The cleaning roller of a robot vacuum, 39 mm across and 147 long, turns in this housing, which floats with the floor and leads the dirt rearward into the bin. From the roller's axis at the housing's mid-width (y forward, z up, floor at z -18.5), chassis saddles of 4.7 mm bore lie at y -32, z 14, just beyond x ±82; it swings 8.5 degrees up and 2.5 down, under a blower at z 28.5. A rubber lip on the bin's front, at y -40, surrounds an inlet 153.6 wide from z 7.7 to 19.8; on the left an 8.1 mm square bearing block enters from below, on the right a 10.4 mm neck of the gear case, whose screws arrive at (y 25.9, z 0.1) and (11.5, 23.2). In front, at y 31 to 33, a chassis rim stands up to z -2.5. A guard hooks on beneath, roller torque peaks at 0.12 N m, and 50,000 a year are needed.

I make it a tunnel open below and behind, so the roller drops in from beneath and dirt flies straight into the throat. ABS is stiff enough for a peak of 0.12 N m, and the open shape suits injection moulding with 1.8 mm walls, 2.2 at the ends.

The tunnel's roof clears the bristles by 1.2 mm. That is close enough to carry round what misses the throat, and keeps the top at z 22.5, so that it still passes under the blower when it has swung right up.

The end slots open downward for the bearing block and the neck: the left one narrows from 8.5 mm at its mouth to 8.2 at the top, the right one is 10.6 mm wide. Trunnions of 4.4 mm stand on the end walls. A flange raises the throat's upper edge, so the bin's lip has a flat face to land on throughout the float.

A lug in front rests on the chassis when the robot is lifted, and small ledges in front and at the sides take the guard's hooks.

The part in CadQuery (millimetres):

```python
"""Roller housing, x from its mid-width. The floor is at z 0 and the roller's axis at y -22, z 18.5."""

from math import cos, radians, sin
import cadquery as cq

SIDES = (1, -1)  # right, left
DRAFT = 0.75
SMALL_PILOT = 1.75
SMALL_BOSS = 5.2
ROLLER_STAGES = ((0.7, 13, 25),) * 3
TRAIN = sum(m * (a + b) / 2 for m, a, b in ROLLER_STAGES)
ROLLER_Y = -22
ROLLER_Z = 18.5
HOUSING_X = 81.3
HOUSING_R = 22.5
HOUSING_LOW = 7
MOUTH_Y = -58.2
MOUTH_TOP = 44
HOUSING_TOP, HOUSING_FRONT = ROLLER_Z + HOUSING_R, ROLLER_Y + HOUSING_R + 0.4
FLOAT_Y = -54
FLOAT_Z = 32.5
SINK = 2.5
TRAIN_ANGLE = 32
GEARBOX_SCREWS = [(TRAIN - 22, 13.6), (TRAIN - 22, -13.6)]
CATCH_X, CATCH_Y, CATCH_Z, CATCH_H, REST_Z, OPENING_FRONT = 40, -37.5, 19, 1.6, 16, 9

TRAIN_COS, TRAIN_SIN = cos(radians(TRAIN_ANGLE)), sin(radians(TRAIN_ANGLE))
GEARBOX_PLACE = cq.Plane(
    origin=(HOUSING_X, ROLLER_Y + TRAIN * TRAIN_COS, ROLLER_Z + TRAIN * TRAIN_SIN),
    xDir=(0, -TRAIN_COS, -TRAIN_SIN),
    normal=(1, 0, 0),
)
HOUSING_BOSSES = [GEARBOX_PLACE.toWorldCoords(spot).toTuple()[1:] for spot in GEARBOX_SCREWS]


def along_x(x):
    """A workplane across the housing at x, with y and z as its axes."""
    return cq.Workplane("YZ", origin=(x, 0, 0))


def housing_plan(half_width, rear, low, top):
    """The housing's drafted outline, seen from above."""
    return (
        cq.Workplane("XY", origin=(0, (rear + 20) / 2, low))
        .rect(2 * half_width, 20 - rear)
        .extrude(top - low, taper=0.55)
    )


def housing_body(wall):
    """The tunnel over the roller and its throat; with a wall, the room inside."""
    low, rear = HOUSING_LOW - wall, MOUTH_Y - 1
    side = (
        along_x(0)
        .polyline([
            (rear, low),
            (HOUSING_FRONT - wall, low),
            (HOUSING_FRONT - wall - 0.4, HOUSING_TOP - wall),
            (rear, HOUSING_TOP - wall),
        ])
        .close()
        .extrude(90, both=True)
        .faces(">Z").edges(">Y").fillet(HOUSING_R - wall - 0.2)
    )
    return side.intersect(housing_plan(HOUSING_X - wall * 1.2, MOUTH_Y - wall, low, HOUSING_TOP + 1))


LUG_Z = FLOAT_Z + (OPENING_FRONT + 2 - FLOAT_Y) * sin(radians(SINK)) - (FLOAT_Z - REST_Z) * cos(radians(SINK))


def make_roller_housing():
    # the throat's seal lands on it
    flange = (
        along_x(0)
        .polyline([
            (MOUTH_Y, HOUSING_TOP - 1),
            (MOUTH_Y + 2.3, HOUSING_TOP - 1),
            (MOUTH_Y + 2.2, MOUTH_TOP),
            (MOUTH_Y, MOUTH_TOP),
        ])
        .close()
        .extrude(90, both=True)
        .intersect(housing_plan(HOUSING_X, MOUTH_Y, HOUSING_LOW, MOUTH_TOP))
    )
    housing = housing_body(0).union(flange)

    for s in SIDES:
        collar = along_x(s * (HOUSING_X - 1)).center(FLOAT_Y, FLOAT_Z).circle(7 / 2).extrude(s * 1.6)
        pin = along_x(s * HOUSING_X).center(FLOAT_Y, FLOAT_Z).circle(4.4 / 2).extrude(s * 4)
        housing = housing.union(collar).union(pin)

    (y0, z0), (y1, z1) = sorted(HOUSING_BOSSES)
    upper_boss = along_x(HOUSING_X - 8.5).center(y0, z0 - 3).slot2D(6 + SMALL_BOSS, SMALL_BOSS, 90).extrude(8.5)
    lower_boss = along_x(HOUSING_X - 8.5).center(y1 - 2.5, z1).slot2D(5 + SMALL_BOSS, SMALL_BOSS).extrude(8.5)
    housing = housing.union(upper_boss).union(lower_boss)

    # catches for the guard, and the lug that it hangs on when the robot is lifted
    depth, middle = CATCH_H + 1.2, (CATCH_H - 1.2) / 2
    front_catches = (
        cq.Workplane("XY", origin=(0, 0, HOUSING_LOW))
        .pushPoints([(s * CATCH_X, HOUSING_FRONT + middle) for s in SIDES])
        .rect(8, depth)
        .extrude(CATCH_Z - HOUSING_LOW, taper=DRAFT)
    )
    side_catches = (
        cq.Workplane("XY", origin=(0, 0, HOUSING_LOW))
        .pushPoints([(s * (HOUSING_X + middle), CATCH_Y) for s in SIDES])
        .rect(depth, 4)
        .extrude(CATCH_Z - HOUSING_LOW, taper=DRAFT)
    )
    lug = cq.Workplane("XY", origin=(-70, HOUSING_FRONT - 1, LUG_Z)).box(
        10, OPENING_FRONT + 4 - (HOUSING_FRONT - 1), 2, centered=False
    )
    housing = housing.union(front_catches).union(side_catches).union(lug)

    left_slot = (
        along_x(-HOUSING_X - 1)
        .polyline([
            (ROLLER_Y - 4.3, 0),
            (ROLLER_Y + 4.3, 0),
            (ROLLER_Y + 4.1, ROLLER_Z + 4.05),
            (ROLLER_Y - 4.1, ROLLER_Z + 4.05),
        ])
        .close()
        .extrude(5)
    )
    right_slot = along_x(HOUSING_X - 4).center(ROLLER_Y, ROLLER_Z / 2).slot2D(ROLLER_Z + 10.6, 10.6, 90).extrude(5)
    pilots = along_x(HOUSING_X).pushPoints(HOUSING_BOSSES).circle(SMALL_PILOT / 2).extrude(-7.2)
    return housing.cut(housing_body(1.8)).cut(left_slot).cut(right_slot).cut(pilots)


result = make_roller_housing()
```
